- A rover's deck, boxes and battery tray are screwed to closed aluminium spines. This part gives those M3 screws something to hold in, inside the spine.
- Datum: the centre of a 12.7 mm hole in the spine's 2.3 mm wall. Four 3.6 mm holes surround it at ±6.92 mm in both directions; any of them may be used.
- The screws reach 3.7 mm past the wall's inner face. Their threads have a locking patch.
- The 12.7 mm hole should stay open.
- The inside of the spine is 33.5 mm wide.
- It goes in before the spine is closed. After that nobody can hold or turn it, and screws will come out and go back in.
- Pull: up to 26 N on one plate, when the arm's strongest joint stalls with 3.9 N m.
- Twelve a year.

Loose nuts would be lost in a closed spine, so one plate carries all four threads and is bonded to the wall before closing. The bond has to hold it while no screw is in, and against the driver's push and the thread's torque while a screw goes in or out; without it the plate would turn in the channel. The locking patch of an M3 screw drags with up to about 0.4 N m, which puts some 0.2 MPa of shear on the bond. Epoxy on roughened, degreased aluminium bears many times that; adhesive tape won't do. A tightened screw pulls the plate against the wall.

It is 6061-T6, 4 mm thick, which takes the full 3.7 mm of screw. Two screws share the 26 N, so the threads are hardly loaded.

The middle hole is 12.7 mm like the wall's. It keeps that hole open and shows when the plate is centred. Between it and each thread there remains 9.78 − 6.35 − 1.5 = 1.9 mm. The outside is 21 mm square, which leaves 2.1 mm beyond the threads and fits easily in the 33.5 mm channel.

Laser cutting gives the outline and the large hole; the four M3 holes are drilled and tapped. The plate is the same whichever way it is turned.

The model, in build123d:

```python
"""Nut plate."""

from functools import cache
from math import sqrt
from build123d import *

M3 = 3
BIG_HOLE = 12.7
RING_R = 9.78  # eight holes on the 0.770 in circle
RING_XY = RING_R / sqrt(2)
NUT_PLATE, NUT_PLATE_T = 21, 4  # bonded inside the spine


def corners(x, y):
    return [(-x, -y), (x, -y), (x, y), (-x, y)]


NUT_PLATE_HOLES = corners(RING_XY, RING_XY)


@cache
def make_nut_plate():
    """It lies behind a large hole of the channel, and puts a thread behind the four diagonal holes round it."""
    with BuildPart() as plate:
        with BuildSketch():
            RectangleRounded(NUT_PLATE, NUT_PLATE, 2)
            Circle(BIG_HOLE / 2, mode=Mode.SUBTRACT)
            with Locations(*NUT_PLATE_HOLES):
                Circle(M3 / 2, mode=Mode.SUBTRACT)
        extrude(amount=NUT_PLATE_T)
    return plate.part


result = make_nut_plate()
```
